Screwed and riveted to a drive tray's steel side wall, this piece slides in a server bay's guide and holds two light guides; 200,000 a year, flame class V-0, about 9 N of weight. Measure x outward from the wall, y forward from the front plate's rear face, z from the tray's underside: the guide takes an edge 18.2 mm high from z 1.6, its wall at x 3.5. Rivets (shoulder 3.3, head 4.8) sit at z 6, y -144.6, -113.2, -77.7, -43; drive screws (6-32, 82° heads) at z 7.15, y -137.2, -35.6. The light guides, 1.5 x 2 mm with 5.6 mm lugs at y -162.7, run at z 15 and 11.9 and on past the front plate to y 23.5, the lower dropping to 8.5 behind y -148. A 4.4 x 0.1 mm contact spring on the second rivet bows out from y -101 to -87. Front screws (2 mm) come at x/z -6.7/17 and -15.1/9.2, a 2.5 mm peg at -11.3/12.8.

PC-ABS V0, injection moulded with two slides, slides acceptably on steel and forms all the pockets at once. At 3.2 mm thick the rail keeps 0.3 mm to the guide's wall.

- **Light channels:** they are 1.6 mm deep and 2.2 mm high, open towards the steel wall, so the guides go in from that side: first forward through the front tab's windows, which reach 3.4 mm inward to let them pass, then outward into the channels. Windows through the rail catch the guides' lugs.
- **Heads:** counterbores leave a 1.7 mm web under each rivet head. The drive screws' seats are sunk 0.4 mm below the outer face, so no head rubs on the guide.
- **Contact spring:** a seat 0.1 mm deep takes its foot, and a 17 mm window lets it bow out.
- **Front tab:** 1.8 mm thick, it reaches 24 mm inward to the screws and the peg, with a 2 mm fillet at its root.
- **Moulding and entry:** three hollows thin the section, the edges have 1° of draft both ways, and the rear tip is bevelled 0.8 mm over 1.8 mm to find the guide.

The model, in CadQuery:

```python
"""Near rail. x = 0 is the face on the tray's steel wall."""

import math

import cadquery as cq

DRIVE_W, DRIVE_PLAY, SIDE_PITCH, SIDE_HEIGHT = 101.6, 0.3, 101.6, 6.35
SIDE_HOLE, SIDE_SINK = 4, 7.2  # 6-32 UNC x 1/4 flat heads, ASME B18.6.3: 82 degrees, 7.09 across at most
T = 0.6
FILM_T = 0.2
INSIDE = DRIVE_W / 2 + DRIVE_PLAY
OUTSIDE = INSIDE + T
DRIVE_Z = T + FILM_T + SIDE_HEIGHT
DRIVE_Y = -137.2
DRIVE_HOLES = [(DRIVE_Y + k * SIDE_PITCH, DRIVE_Z) for k in (0, 1)]
RIVET_Z = 6
RIVET_HEAD = 4.8
RIVET_SHOULDER = 3.3
RIVET_WEB = 1.7
RIVET_RAIL_HOLE = RIVET_SHOULDER + 0.3
RIVETS = [-144.6, -113.2, -77.7, -43]
RAIL_T, RAIL_BOTTOM, RAIL_TOP, SINK_X = 3.2, 1.6, 19.8, 2.8
RAIL = [(0, RAIL_BOTTOM), (0, RAIL_TOP), (-167.5, RAIL_TOP, 3), (-167.5, 5, 2), (-163.5, RAIL_BOTTOM, 3)]
RAIL_HOLLOWS = [(-124.5, -119), (-73.5, -47.2), (-30, -5)]
CORE_WINDOWS = [(-128.5, 16.3), (-128.5, 8)]
TAB_T, TAB_END, TAB_BOTTOM, TAB_TOP, TAB_ROOT = 1.8, 27.7, 4, 21, 2
SCREWS = [(45, 17), (36.6, 9.2)]
PEG, DIMPLE = (40.4, 12.8), (31.5, 14.5)
SCREW_HEAD = 3.8
SCREW_HOLE = 2.4
SCREW_SUNK = 0.3
PEG_HOLE = 2.8
PIPE_H = 2
PIPE_PLAY = 0.1
PIPE_JOG = (-158.5, -148)
PIPES = {"upper": (15, 15), "lower": (11.9, 8.5)}
PIPE_RUNS, CHANNEL = [run for run, _ in PIPES.values()], PIPE_H + 2 * PIPE_PLAY
LUG_Y, LUG_L, PIPE_GATE_Y = -162.7, 5.6, -72
PIPE_ENTRY = 3.4
CONTACT_T = 0.1
CONTACT_W = 4.4
CONTACT_Y = RIVETS[1]
CONTACT_WINDOW = (11.4, 28.4)
MID = 13.3


def rounded(corners):
    """A polygon; a corner's third number is its radius."""
    points = [c[:2] for c in corners]
    shape = cq.Sketch().polygon(points + points[:1])
    for u, v, radius in (c for c in corners if len(c) == 3):
        shape = shape.reset().vertices(cq.selectors.NearestToPointSelector((u, v, 0))).fillet(radius)
    return shape.reset()


def channel(which, rear, front):
    """The section of a pipe's channel, with bends of radius 15 at the jog."""
    run, end = PIPES[which]
    h = CHANNEL / 2
    if run == end:
        return rounded([(rear, run - h), (front, run - h), (front, run + h), (rear, run + h)])
    a, b = PIPE_JOG
    shift = h * math.tan(math.atan2(run - end, b - a) / 2)
    return rounded([
        (rear, end - h), (a + shift, end - h, 15 + h), (b + shift, run - h, 15 - h), (front, run - h),
        (front, run + h), (b - shift, run + h, 15 + h), (a - shift, end + h, 15 - h), (rear, end + h),
    ])


t, tab_l = RAIL_T, OUTSIDE - TAB_END
tip = RAIL[-2][0]

# drafted both ways from half the thickness
rail = (
    cq.Workplane("YZ", origin=(t / 2, 0, 0))
    .placeSketch(rounded(RAIL))
    .extrude(t / 2, taper=1)
    .mirror("YZ", (t / 2, 0, 0), union=True)
)
rail = rail.faces(">X").edges().chamfer(0.4)

# lead-in
rail = rail.cut(
    cq.Workplane("XY").polyline([(t - 0.8, tip), (t, tip + 1.8), (t, tip)]).close().extrude(RAIL_TOP)
)

# tab
tab = rounded([(t / 2, TAB_BOTTOM), (t / 2, TAB_TOP), (-tab_l, TAB_TOP, 1.5), (-tab_l, TAB_BOTTOM, 1.5)])
rail = rail.union(cq.Workplane("XZ").placeSketch(tab).extrude(TAB_T))
rail = rail.edges("|Z").edges(cq.selectors.NearestToPointSelector((0, -TAB_T, MID))).fillet(TAB_ROOT)

tab_face = cq.Workplane("XZ", origin=(-OUTSIDE, -TAB_T, 0))
sunk_face = cq.Workplane("XZ", origin=(-OUTSIDE, -TAB_T + SCREW_SUNK, 0))
rail = (
    rail.copyWorkplane(tab_face)
    .pushPoints(SCREWS).circle(SCREW_HEAD / 2 + 0.1).cutBlind(-SCREW_SUNK)
    .copyWorkplane(sunk_face)
    .pushPoints(SCREWS).cskHole(SCREW_HOLE, SCREW_HEAD + 0.2, 90, TAB_T)
    .copyWorkplane(tab_face)
    .pushPoints([PEG]).hole(PEG_HOLE, TAB_T)
    .pushPoints([DIMPLE]).circle(1.8).circle(0.7).cutBlind(-0.4)
)

# rivets and drive screws
rail = (
    rail.copyWorkplane(cq.Workplane("YZ", origin=(t, 0, 0)))
    .pushPoints([(y, RIVET_Z) for y in RIVETS])
    .cboreHole(RIVET_RAIL_HOLE, RIVET_HEAD + 0.4, t - RIVET_WEB, t)
    .copyWorkplane(cq.Workplane("YZ", origin=(SINK_X, 0, 0)))
    .pushPoints(DRIVE_HOLES)
    .cskHole(SIDE_HOLE, SIDE_SINK, 82, t)
)

# the screw heads' pockets run out at the lower edge
pockets = (
    cq.Sketch()
    .push([(y, z / 2) for y, z in DRIVE_HOLES])
    .trapezoid(SIDE_SINK + 0.5, DRIVE_Z, 87.5)
    .reset()
    .push(DRIVE_HOLES)
    .circle(SIDE_SINK / 2)
    .reset()
)
rail = rail.cut(cq.Workplane("YZ", origin=(SINK_X, 0, 0)).placeSketch(pockets).extrude(t))

# light channels and hollows
for which, (run, _) in PIPES.items():
    rail = rail.cut(cq.Workplane("YZ").placeSketch(channel(which, tip - 1, 1)).extrude(t / 2))
    # room for the gate mark; the rib between the pipes stays whole
    rail = rail.cut(cq.Workplane("YZ").moveTo(PIPE_GATE_Y, run + PIPE_H / 2).rect(6, 0.7).extrude(t / 2))
for start, end in RAIL_HOLLOWS:
    rail = rail.cut(
        cq.Workplane("YZ")
        .moveTo((start + end) / 2, RIVET_Z + 0.2)
        .rect(end - start, 6)
        .extrude(t / 2)
        .edges("|X")
        .fillet(1)
    )

# a window in the tab for each pipe
for run in PIPE_RUNS:
    rail = rail.cut(
        cq.Workplane("XZ")
        .moveTo((t / 2 - PIPE_ENTRY) / 2, run)
        .rect(t / 2 + PIPE_ENTRY, CHANNEL)
        .extrude(TAB_T + TAB_ROOT)
        .edges("|Y and <X")
        .fillet(0.8)
    )

# windows for the pipes' lugs, the side contact and two cores
rail = rail.cut(
    cq.Workplane("YZ")
    .pushPoints([(LUG_Y, end) for _, end in PIPES.values()])
    .rect(LUG_L + 2 * PIPE_PLAY, CHANNEL)
    .extrude(t)
)
rail = rail.cut(
    cq.Workplane("YZ")
    .moveTo(CONTACT_Y + sum(CONTACT_WINDOW) / 2, RIVET_Z)
    .rect(CONTACT_WINDOW[1] - CONTACT_WINDOW[0], CONTACT_W + 0.4)
    .extrude(t)
)
rail = rail.cut(cq.Workplane("YZ").pushPoints(CORE_WINDOWS).rect(4, 1.4).extrude(t))

# seat of the contact's foot
rail = rail.cut(
    cq.Workplane("YZ").moveTo(CONTACT_Y + 4, RIVET_Z).rect(16, CONTACT_W + 0.4).extrude(CONTACT_T)
)

result = rail
```
